This part is the handle of a fuel tap: it turns a tapered plug through 90° and carries the shaft seal. Measured along the spindle axis from the plug's port, the housing is bored 12 mm up to 14 mm and 14 mm up to its face at 23 mm, with an M4 screw at 18 mm whose tip stops 5 mm from the axis; the plug's tongue, a 6 mm hub with 2.6 and 3.6 mm wings 7.8 mm across where it leaves the plug at 4.5 mm, narrows by 1.5° a side and ends at 12.1 mm, and a 5 mm spring behind it needs 11.4 mm to push with 13 N. When the tap is open, the handle and the 2.6 mm wing point down and the screw stands above the axis; seen from the handle's end, the handle turns clockwise to shut. A finger works at 28 mm radius and may push with 100 N, petrol must not pass the 9.5 x 1.5 O-ring, and 200,000 are made a year.

Handle and spindle are one zinc die casting, so no joint between them can work loose. The journals are turned 0.06 mm under their bores. The O-ring groove, 9.5 mm in diameter, gives 17% squeeze.

A groove round a quarter of the spindle takes the screw. Its rounded ends stop the lever 90° apart, and its floor, at 4.3 mm radius, clears the tip by 0.7 mm. The spring holds the groove's flank against the screw, which keeps the lever in.

The socket copies the tongue with 0.15 mm play, and a 5.8 mm pocket behind it houses the spring. The arm is 4.5 x 5 mm: 100 N over the 21.5 mm to the hub gives about 140 MPa, under zinc's 221 MPa yield. It leans outward 12° and ends in an 8 mm pad with a dimple on each side.

CAD program (CadQuery, mm):

```python
"""Lever."""

from math import cos, radians, sin, sqrt, tan
import cadquery as cq

DRAFT, BLEND = 1.5, 0.8
BOSS_X = 18
SEAL_BORE, GUIDE_BORE, GUIDE_X = 12, 14, 14
ARM_T, ARM_W, ARM_L, ARM_LEAN = 4.5, 5, 33, 12
ARM_R, TIP_X, TIP_D = 28, 30.8, 8
DIMPLE_D, DIMPLE_H = 5, 0.4
HUB_D, HUB_X, HUB_T = 16, 23.3, 2.2
PLAY, NOSE_X, DRIVE_X = 0.06, 5.6, 13.4  # greased journals
POCKET_D, POCKET_X = 5.8, 23.5
GROOVE_D, GROOVE_X, GROOVE_W = 9.5, 10.6, 2.15
TRAVEL, STOP_R, STOP_W = 90, 4.3, 4.3
TONGUE_D = 7.8
TONGUE_HUB = 6
WINGS, TONGUE_PLAY = (2.6, 3.6), 0.15
SCREW_D = 4
BARREL = cq.Plane(origin=(0, 0, 0), xDir=(0, 0, -1), normal=(1, 0, 0))


def slope(length, angle=DRAFT):
    """What a diameter gains over a length, at this angle a side."""
    return 2 * length * tan(radians(angle))


def rod(*corners):
    """A solid of revolution about the barrel's axis, closed to the axis at both ends. Corners are (diameter, x)."""
    corners = [(0, corners[0][1]), *corners, (0, corners[-1][1])]
    return (
        cq.Workplane("XY")
        .polyline([(x, d / 2) for d, x in corners])
        .close()
        .revolve(360, (0, 0, 0), (1, 0, 0))
    )


def lever_arm():
    """Hub and flat arm, with a finger dimple in each side of the tip."""
    r = TIP_D / 2
    inner = r - ARM_W
    neck = sqrt(r**2 - inner**2)
    outline = (
        cq.Sketch()
        .segment((r, 0), (r, ARM_L))
        .segment((inner, ARM_L))
        .segment((inner, neck))
        .arc((inner, neck), (-r, 0), (r, 0))
        .assemble()
        .vertices(cq.selectors.NearestToPointSelector((inner, neck, 0)))
        .fillet(BLEND)
        .reset()
        .vertices(">Y")
        .fillet(2)
        .reset()
    )
    lean = radians(ARM_LEAN)
    plane = cq.Plane(origin=(TIP_X, 0, -ARM_R), xDir=(cos(lean), 0, sin(lean)), normal=(0, -1, 0))
    dimple = cq.Solid.makeCone(
        DIMPLE_D / 2,
        DIMPLE_D / 2 - DIMPLE_H,
        DIMPLE_H,
        pnt=cq.Vector(TIP_X, -ARM_T / 2, -ARM_R),
        dir=cq.Vector(0, 1, 0),
    )
    arm = (
        cq.Workplane(plane)
        .placeSketch(outline)
        .extrude(ARM_T / 2, taper=2)
        .faces("<Y")
        .edges()
        .fillet(0.7)
        .cut(cq.Workplane(obj=dimple))
        .mirror("XZ", union=True)
        .cut(cq.Workplane("XY").box(HUB_X + 0.5, 20, 100, centered=(False, True, True)))
    )
    hub = (
        cq.Workplane("XY")
        .polyline([(HUB_X, 0), (HUB_X, HUB_D / 2), (HUB_X + HUB_T, HUB_D / 2), (HUB_X + HUB_T + 0.6, 0)])
        .close()
        .revolve(360, (0, 0, 0), (1, 0, 0))
        .edges("%CIRCLE")
        .edges(">X")
        .fillet(0.8)
    )
    return arm.union(hub)


def stop_groove():
    """The room that the screw's tip sweeps in the spindle. Its round ends cradle the screw, and are the stops."""
    middle, half, top = BOSS_X + (STOP_W - SCREW_D) / 2, STOP_W / 2, GUIDE_BORE / 2 + 1
    low, high = half - 0.05, half + 0.15
    section = (
        cq.Sketch()
        .polygon([(-low, STOP_R), (low, STOP_R), (high, top), (-high, top), (-low, STOP_R)])
        .vertices("<Y")
        .fillet(0.3)
        .reset()
    )
    half_section = (
        cq.Sketch()
        .polygon([(0, STOP_R), (low, STOP_R), (high, top), (0, top), (0, STOP_R)])
        .vertices(cq.selectors.NearestToPointSelector((low, STOP_R, 0)))
        .fillet(0.3)
        .reset()
    )
    plane = cq.Workplane("XZ", origin=(middle, 0, 0))
    groove = plane.placeSketch(section).revolve(TRAVEL, (0, 0, 0), (1, 0, 0))
    end = plane.placeSketch(half_section).revolve(180, (0, 0, 0), (0, 1, 0))
    return groove.union(end).union(end.mirror("XZ").rotate((0, 0, 0), (1, 0, 0), TRAVEL))


def tongue(x0, x1, play):
    """The plug's tongue or its socket. Two wings drive with no side load; they differ in width, so the plug goes in one way only."""
    plane = cq.Workplane(BARREL).workplane(offset=x0)
    outside = plane.circle(TONGUE_D / 2 + play).extrude(x1 - x0, taper=DRAFT)
    drive = plane.circle(TONGUE_HUB / 2 + play).extrude(x1 - x0, taper=DRAFT)
    for width, side in zip(WINGS, (1, -1)):
        wing = (
            plane.center(side * TONGUE_D / 2, 0)
            .rect(TONGUE_D, width + 2 * play)
            .extrude(x1 - x0, taper=DRAFT)
            .intersect(outside)
        )
        drive = drive.union(wing)
    return drive


def lever_hollow():
    pocket = (
        rod((POCKET_D, DRIVE_X), (POCKET_D - slope(POCKET_X - DRIVE_X), POCKET_X))
        .faces(">X")
        .edges()
        .fillet(0.3)
    )
    return tongue(NOSE_X, DRIVE_X, TONGUE_PLAY).union(pocket)


def spindle_corners():
    """The turned outline of the spindle, from its nose to the hub."""
    seal, guide = SEAL_BORE - PLAY, GUIDE_BORE - PLAY
    return (seal - 1, NOSE_X), (seal, NOSE_X + 0.8), (seal, GUIDE_X + 0.2), (guide, GUIDE_X + 0.9), (guide, HUB_X)


ring = (
    cq.Workplane(BARREL)
    .workplane(offset=GROOVE_X)
    .circle(GUIDE_BORE / 2)
    .circle(GROOVE_D / 2)
    .extrude(GROOVE_W)
)

result = (
    lever_arm()
    .union(rod(*spindle_corners()))
    .cut(ring)
    .cut(stop_groove())
    .cut(lever_hollow())
)
```
